- Fixed half of a concealed cabinet door hinge, two to a door, for left and right doors.
- Datum: the upright pivot axis, at the level of the fixing threads.
- Door post: 30 mm square tube. Its inner side face is 21.5 from the axis, towards the door's middle; the tube runs from 19 to 49 behind the axis.
- Two M5 threads in that face, 26 and 42 behind the axis.
- The door brings a 6 mm pin from above. Its block rests 6 above the datum, and the door lifts off.
- With the door shut, its sheet is 6.5 in front of the axis, and the inner corner of its edge flange 8.5 outwards and 12 behind.
- The door opens by 95° to 105° and is stopped there.
- A hand presses the open door past its stop with 50 N, 509 from the axis.
- 160 a year.

The hinge must reach round the front of the post to an axis beyond its inner face, so it is an L, milled from S235 and 12 high. The short limb carries the eye. The long one, 10 thick, lies along the post's inner face with two M5 screws.

The eye has a radius of 6, which leaves 0.5 to the door's sheet. Its bore is reamed to 6.2, so that the door lifts off easily; the block turns on the eye's top face.

The short limb's back edge, 6 behind the axis, is also the stop: the door's flange meets it at 101°.

That makes the hand's push the worst load. Each hinge takes 50 × 509 / 2 = 12.7 N m. At a screw hole the limb is 10 thick and 12 − 5.5 = 6.5 high, so the stress is 12,700 / (6.5 × 10² / 6) = 117 MPa, half the yield.

The shape is the same above and below its middle, so it turns over for the other side. Zinc plating protects it.

The model, in CadQuery:

```python
"""Hinge arm. Reaches from the post's inner face to the pivot; the open door's flange stops on its back edge."""

import cadquery as cq


def both(half, middle=0):
    return (middle - half, middle + half)


CLEARANCE = {3: 3.4, 4: 4.5, 5: 5.5, 6: 6.6, 8: 9, 10: 11}
HALF_WIDTH = 450
DEPTH = 760
SHEET = 1.5
FRAME_X, FRAME_FRONT, FRAME_BACK = HALF_WIDTH - SHEET, 27, DEPTH - SHEET
FRAME_MID, FRAME_DEPTH = (FRAME_FRONT + FRAME_BACK) / 2, FRAME_BACK - FRAME_FRONT
CAGE = 30
CAGE_YS = both((FRAME_DEPTH - CAGE) / 2, FRAME_MID)
LUG_PITCH = 16
PIVOT_X = HALF_WIDTH - 10
PIVOT_Y = 8
HINGE_T = 12
HINGE_NOSE = 6
HINGE_LEG = 10
HINGE_PIN = 6

post, reach = FRAME_X - CAGE - PIVOT_X, CAGE_YS[0] - PIVOT_Y

arm = (
    cq.Workplane("XY")
    .polyline([
        (0, -HINGE_NOSE),
        (0, HINGE_NOSE),
        (post, HINGE_NOSE),
        (post, reach + 15),
        (post - HINGE_LEG, reach + 15),
        (post - HINGE_LEG, -HINGE_NOSE),
    ])
    .close()
    .extrude(HINGE_T / 2, both=True)
    .edges(cq.selectors.NearestToPointSelector((post, HINGE_NOSE, 0)))
    .fillet(4)
    .edges(cq.selectors.NearestToPointSelector((post - HINGE_LEG, -HINGE_NOSE, 0)))
    .fillet(4)
)

nose = cq.Workplane("XY").circle(HINGE_NOSE).extrude(HINGE_T / 2, both=True)
pin_hole = cq.Workplane("XY").circle((HINGE_PIN + 0.2) / 2).extrude(HINGE_T / 2, both=True)
screw_holes = (
    cq.Workplane("YZ", origin=(post, 0, 0))
    .pushPoints([(y, 0) for y in both(LUG_PITCH / 2, reach)])
    .circle(CLEARANCE[5] / 2)
    .extrude(-HINGE_LEG)
)

result = arm.union(nose).cut(pin_hole).cut(screw_holes)
```
